If the cutting head overruns at one end of its beam, something under the head must hit a damper there. That something is your part.

Origin: on the underside of the head's steel shelf, above the damper's axis. The head travels along y; z is up.
- Shelf: 20 mm thick, z = 0 upward.
- Damper: 34 mm round, its middle at x = 0, z = -36, facing along y.
- Beam top: z = -58, passing below over the whole travel.
- A rack runs along the beam; its tooth tips are at x = 20 and its top at z = -19. Don't touch it.

The blow is 47 J, taken in 14 mm of damper stroke. It may never happen, but nothing may bend if it does. 20 a year.

The 47 J over 14 mm make 3.4 kN on average; if the force rises evenly, the peak is 6.7 kN. It acts 36 mm below the shelf, so the root sees 242 N m. Square bar of 30 mm has a section modulus of 4,500 mm³, which gives 54 N/mm², well within S235.

The same 30 mm leaves 5 mm to the rack's teeth and covers nearly the whole width of the 34 mm damper. The bar is 54 mm long, so it reaches past the damper's lower edge and still clears the beam by 4 mm.

It is a sawn length, tumbled and welded under the shelf. Welding saves a tapped end and screws that a blow could loosen. The side that meets the rubber is a plain flat face, with its edges rounded by the tumbling.

The model, in FreeCAD:

```python
"""Striker."""

import FreeCAD as App
import Part
from FreeCAD import Vector

SEAT = 15
PINION_OUT = 76
MESH_T = 15
BEAM_H = 300
BEAM_Z = 1200
BEAM_TOP = BEAM_Z + BEAM_H / 2
STRIKER_W = 30
STRIKER_GAP = 4
Y_DRIVE_Z = BEAM_TOP + SEAT + PINION_OUT
SHELF_SEAT = 18
SHELF_Z = Y_DRIVE_Z - MESH_T - SHELF_SEAT

height = SHELF_Z - BEAM_TOP - STRIKER_GAP
striker = Part.makeBox(STRIKER_W, STRIKER_W, height,
                       Vector(-STRIKER_W / 2, -STRIKER_W / 2, -height))

result = striker
Part.show(result)
```
